An inspection robot needs a splash-proof body cover over the electronics on its deck, 100 a year, through which radio antennas inside can work. Heights are from the deck: two rails 496 mm long and 25 mm high stand at the flanks, 300 mm over their outer faces at the deck and leaning in 1.5°, each with four M4 nuts 15 mm up, 70 and 200 mm to either side of the middle; a head plate, 176 × 184 mm, ends at 243 mm, and a neck with a 147 mm bore stands above it on four 10 mm spacers (172 mm circle), leaving 4 mm for the cover and a foam seal squeezed to 1 mm. The front takes a display body of 246 × 172 mm, leaning back 28° with its middle 120 mm up the slope, and a frame over it held by twelve 2.9 mm tapping screws from inside, the rear a 220 × 170 mm control panel at the same lean, its middle 115 mm up the slope, and one flank a service lid 464 mm long, from 29 to 175 mm up; the deck is 326 × 644 mm, and the cover carries no load from the neck.

At 100 a year a vacuum-formed shell needs only one simple tool, and ABS lets radio through. The form therefore has draft everywhere: 1.5° on the flanks, to lie flat on the rails, and 28° at front and rear, which suits the display and the panel. Outer edges have an 8 mm radius, since hot sheet thins at sharp corners.

The wall is drawn 3 mm thick, which leaves 1 mm for the foam under the neck. Forming alone won't give that: the skin has 2.6 times the area of its foot, so even 8 mm sheet comes out at 3 mm only on average, and the foam, 1.5 mm thick when free, seals nothing where the wall falls below 2.5 mm. The sheet, formed over a male tool, must be thick enough to leave at least 3 mm at the rims under neck, frame, panel and lid, and these must be milled down to 3 mm from outside when the openings are routed; the frame's screws, 10 mm long, are sized for that wall too. Around the neck's spacers the holes are 10.5 mm, so the clamping force passes by the plastic. The foot ends 1 mm above the deck, on its own foam.

The openings are routed after forming, those for display, panel and lid with 6 mm corners. The display's is 249 × 175 mm. Those for panel and lid stay 18 mm inside their covers' edges, which leaves a flat rim for foam and screws. Four screws a side hold the shell to the rails. Front and rear stand 271 mm from the middle at the deck, and lean in to 6.3 mm from the rails' upper end corners. The shell's inner corners, of 5 mm radius, take up 5.6 mm of that; with front and rear 3 mm further in, they would cut into the rails by nearly 0.5 mm.

The model, in CadQuery:

```python
"""Shell. z runs up from the ground; the deck's top, from which the brief's heights run, is at z = 214. The front is -y."""

import math
import cadquery as cq

CLEAR = {2: 2.4, 3: 3.4, 4: 4.5, 5: 5.5, 6: 6.6, 8: 9}
STOP_NUT_HOLE = 8
GASKET_GAP = 1
HULL_TOP = 210
DECK_T = 3
DECK_Z = HULL_TOP + GASKET_GAP + DECK_T
SHELL_X, SHELL_Y, SHELL_T, SHELL_R = 153, 271, 3, 8  # at this SHELL_Y the rounded inner corners clear the rails' ends
SHELL_DRAFT, SHELL_LEAN = 1.5, 28
SHOULDER, SHOULDER_Z = (133, 414), 397
CROWN_FOOT, CROWN_TOP, SHELL_TOP = (114, 145), (95, 103), 460
GLASS_UP = 120
BEZEL_SCREWS = ((270, 70), (192, 90))
DISPLAY_BODY = (246, 172, 20)
PANEL = (220, 170)
PANEL_UP = 115
PANEL_BORDER = 18
SCREEN_OPENING, PANEL_OPENING, OPENING_R = [v + 3 for v in DISPLAY_BODY[:2]], [v - 2 * PANEL_BORDER for v in PANEL], 6
LID_W = 464
LID_UP = (29, 175)
RAIL_SCREW_UP = 15
RAIL_SCREW_Y = (-200, -70, 70, 200)
LIMITER_D = 10
NECK_BORE = 147
NECK_PCD = 172
Z = cq.Vector(0, 0, 1)


def both_sides(points):
    """Half an outline, and its mirror image about the second axis."""
    return [*points, *((-x, y) for x, y in reversed(points))]


def beside(points, gap):
    """The polyline that runs a gap to the left of another."""
    spots = [cq.Vector(x, y, 0) for x, y in points]
    lefts = [Z.cross((b - a).normalized()) for a, b in zip(spots, spots[1:])]
    return [(p + (m + n) * (gap / (1 + m.dot(n)))).toTuple()[:2] for p, m, n in zip(spots, lefts[:1] + lefts, lefts + lefts[-1:])]


def lid_outline(inset):
    """The corners of the side lid's edge, or of what lies that far inside it; x runs to the rear, y up the flank."""
    (low, high), slope = LID_UP, math.tan(math.radians(SHELL_LEAN))
    line = [(0, low), (LID_W / 2, low), (LID_W / 2 - (high - low) * slope, high), (0, high)]
    return both_sides(beside(line, inset)[1:-1])


def shift(x, y, z=0):
    return cq.Location(cq.Vector(x, y, z))


def turn(axis, degrees):
    return cq.Location(cq.Vector(0, 0, 0), cq.Vector(*axis), degrees)


FRONT = shift(0, -SHELL_Y, DECK_Z) * turn((1, 0, 0), 90 - SHELL_LEAN)  # on the shell's front: x across, y up the slope, z outward
REAR = turn((0, 0, 1), 180) * FRONT * shift(0, PANEL_UP)
FLANK = shift(SHELL_X, 0, DECK_Z) * turn((0, 1, 0), 90 - SHELL_DRAFT)
LID = FLANK * turn((0, 0, 1), 90)
LID_CUT = LID * shift(0, sum(LID_UP) / 2) * turn((1, 0, 0), 2 * SHELL_DRAFT) * shift(0, -sum(LID_UP) / 2)  # square to the left flank, on which the shell lies while it is routed
LID_CORNERS = lid_outline(PANEL_BORDER / 2)[:2]
LID_HOLES = [(k * (x - PANEL_BORDER / 2) / 3, y) for x, y in LID_CORNERS for k in (-3, -1, 1, 3)]
BEZEL_ROWS = [[(s * across / 2, k * pitch) for s in (-1, 1) for k in (-1, 0, 1)] for across, pitch in BEZEL_SCREWS]
BEZEL_SPOTS = [*BEZEL_ROWS[0], *((x, y) for y, x in BEZEL_ROWS[1])]  # from the middle of the glass


def below(z):
    """All the room from the ground up to a height."""
    return cq.Workplane("XY").box(4 * SHELL_X, 4 * SHELL_Y, z, centered=(True, True, False))


def shell_body(inset):
    """The body's skin, or what lies that far inside it; it runs on below the deck."""
    low = DECK_Z - 20
    side = lambda z: SHELL_X - (z - DECK_Z) * math.tan(math.radians(SHELL_DRAFT))
    front = lambda z: SHELL_Y - (z - DECK_Z) * math.tan(math.radians(SHELL_LEAN))
    crown = [[(2 * foot - top, 2 * SHOULDER[1] - SHELL_TOP), (top, SHELL_TOP)] for foot, top in zip(CROWN_FOOT, CROWN_TOP)]
    trunk = [[(side(low), low), (side(SHOULDER_Z), SHOULDER_Z), SHOULDER], [(front(low), low), (front(SHOULDER[1]), SHOULDER[1])]]
    blocks = []
    for across, along in (trunk, crown):
        length = cq.Workplane("YZ").workplane(offset=-2 * SHELL_X).polyline(beside(both_sides(along), inset)).close().extrude(4 * SHELL_X)
        block = (
            cq.Workplane("XZ")
            .workplane(offset=-2 * SHELL_Y)
            .polyline(beside(both_sides(across), inset))
            .close()
            .extrude(4 * SHELL_Y)
            .intersect(length)
        )
        foot = across[0][1] + 10
        blocks.append(block.edges().filter(lambda e: e.BoundingBox().zmax > foot).fillet(SHELL_R - inset))
    body = blocks[0].union(blocks[1].cut(below(SHOULDER[1] - 10)))
    ledge = body.faces("|Z").faces(">Z[-2]").val()
    return body.newObject(ledge.innerWires()[0].Edges()).fillet(SHELL_R - SHELL_T + inset)


def cutter(place):
    """A workplane just inside the skin, from which to cut out through it."""
    return cq.Workplane(cq.Plane(place)).workplane(offset=-2 * SHELL_T)


def rounded(sketch):
    return sketch.vertices().fillet(OPENING_R)


def make_shell():
    top = shift(0, 0, SHELL_TOP)
    lid = lid_outline(PANEL_BORDER)
    depth = 4 * SHELL_T
    shell = shell_body(0).cut(shell_body(SHELL_T)).cut(below(DECK_Z + GASKET_GAP))

    # openings
    shell = (
        shell.cut(cutter(FRONT * shift(0, GLASS_UP)).placeSketch(rounded(cq.Sketch().rect(*SCREEN_OPENING))).extrude(depth))
        .cut(cutter(REAR).placeSketch(rounded(cq.Sketch().rect(*PANEL_OPENING))).extrude(depth))
        .cut(cutter(LID_CUT).placeSketch(rounded(cq.Sketch().polygon([*lid, lid[0]]))).extrude(depth))
        .cut(cutter(top).circle(NECK_BORE / 2).extrude(depth))
    )

    # screw holes
    shell = (
        shell.cut(cutter(FRONT * shift(0, GLASS_UP)).pushPoints(BEZEL_SPOTS).circle(CLEAR[3] / 2).extrude(depth))
        .cut(cutter(REAR).rarray((PANEL[0] - PANEL_BORDER) / 2, PANEL[1] - PANEL_BORDER, 3, 2).circle(STOP_NUT_HOLE / 2).extrude(depth))
        .cut(cutter(LID).pushPoints(LID_HOLES).circle(STOP_NUT_HOLE / 2).extrude(depth))
        .cut(cutter(top).polarArray(NECK_PCD / 2, 45, 360, 4).circle((LIMITER_D + 0.5) / 2).extrude(depth))
    )
    for a in (0, 180):
        screws = cutter(turn((0, 0, 1), a) * FLANK).pushPoints([(-RAIL_SCREW_UP, y) for y in RAIL_SCREW_Y])
        shell = shell.cut(screws.circle(5.5 / 2).extrude(depth))
    return shell


result = make_shell()
```
